- Joins the elbow of a robot arm to its wrist, in plain view.
- Datum: end face at the elbow, z toward the wrist.
- Elbow plug: 64.7 across, reaches 24 in, with four radial M4 threads at z = 14, 90° apart.
- Wrist mount: 64.7 across, reaches 28 in from the far end. Its 70 mm rim stops against the tube at z = 226. Four M4 threads at z = 208, in line with the others.
- Inside: a cable, and an actuator 50 across in the last 38 mm.
- Outside: a cover turns round the last 12 mm and has 72 inside.
- Load: about 15 N m bending at the elbow end, 14 N m twist at peak.
- Splashes and cleaners. Nothing may stick out where a cloth would catch.
- Needed: 40 a year.

The length is given at 226, and a round tube suits the twist, the cable and the wiping cloth. It is sawn from 6061 tube, 70 × 3, and the outside matches the mount's rim.

Both ends are bored to 64.8 for 29 mm, because drawn tube isn't round enough to locate a plug. That leaves 0.1 of play and a wall of 2.6. Bending there gives 15,000 N mm / 8,900 mm³ = 1.7 MPa, so strength doesn't set the wall. The screws do: a countersunk M4 head is 2.5 high, and nearly all of it must sit in the 2.6.

Each end has four such holes, 90° apart. Their countersinks are 9.6 across. At 9 the heads wouldn't be flush: the round tube falls away by 0.3 at a head's sides, and its edges would stand out there and could catch a cloth. The 9.6 sinks the heads 0.3 deeper, so that no edge stands out. They reach 2.8 down, 0.2 past the wall, so the designers of plug and mount are asked for a chamfer 5 across on their threads. The rest keeps its 64 bore, which the cable runs through. White powder coating protects the outside from cleaners.

The model, in FreeCAD:

```python
"""Forearm tube."""

import FreeCAD as App
import Part
from FreeCAD import Vector

TUBE_D = 70
TUBE_WALL = 3
TUBE_X = (106, 332)
TUBE_SCREW_X = (120, 314)
CLEAR = {3: 3.4, 4: 4.5, 5: 5.5, 6: 6.6, 8: 9}


def turned(*profile):
    """A body of revolution about Z through (diameter, z)."""
    points = [Vector(d / 2, 0, z) for d, z in profile]
    face = Part.Face(Part.makePolygon(points + points[:1]))
    return face.revolve(Vector(0, 0, 0), Vector(0, 0, 1), 360)


def hole(d, way, place, depth):
    return Part.makeCylinder(d / 2, depth, place, -way)


def countersunk(d, way, place):
    return Part.makeCone(d / 2, 0, d / 2, place, -way)


TUBE_BORE, TUBE_SEAT, TUBE_SEAT_L = TUBE_D - 2 * TUBE_WALL, 64.8, 29
RADIAL = [Vector(1, 0, 0), Vector(-1, 0, 0), Vector(0, 1, 0), Vector(0, -1, 0)]


def forearm_tube_profile():
    end = [(TUBE_BORE, TUBE_SEAT_L + 0.4), (TUBE_SEAT, TUBE_SEAT_L), (TUBE_SEAT, 0.4), (TUBE_SEAT + 0.8, 0), (TUBE_D, 0)]
    return end + [(d, TUBE_X[1] - TUBE_X[0] - z) for d, z in end[::-1]]


tube = turned(*forearm_tube_profile())
for way in RADIAL:
    for x in TUBE_SCREW_X:
        place = way * (TUBE_D / 2) + Vector(0, 0, x - TUBE_X[0])
        tube = tube.cut(hole(CLEAR[4], way, place, 6))
        tube = tube.cut(countersunk(9.6, way, place))  # the round surface falls away by 0.3 at a head's sides

result = tube
Part.show(result)
```
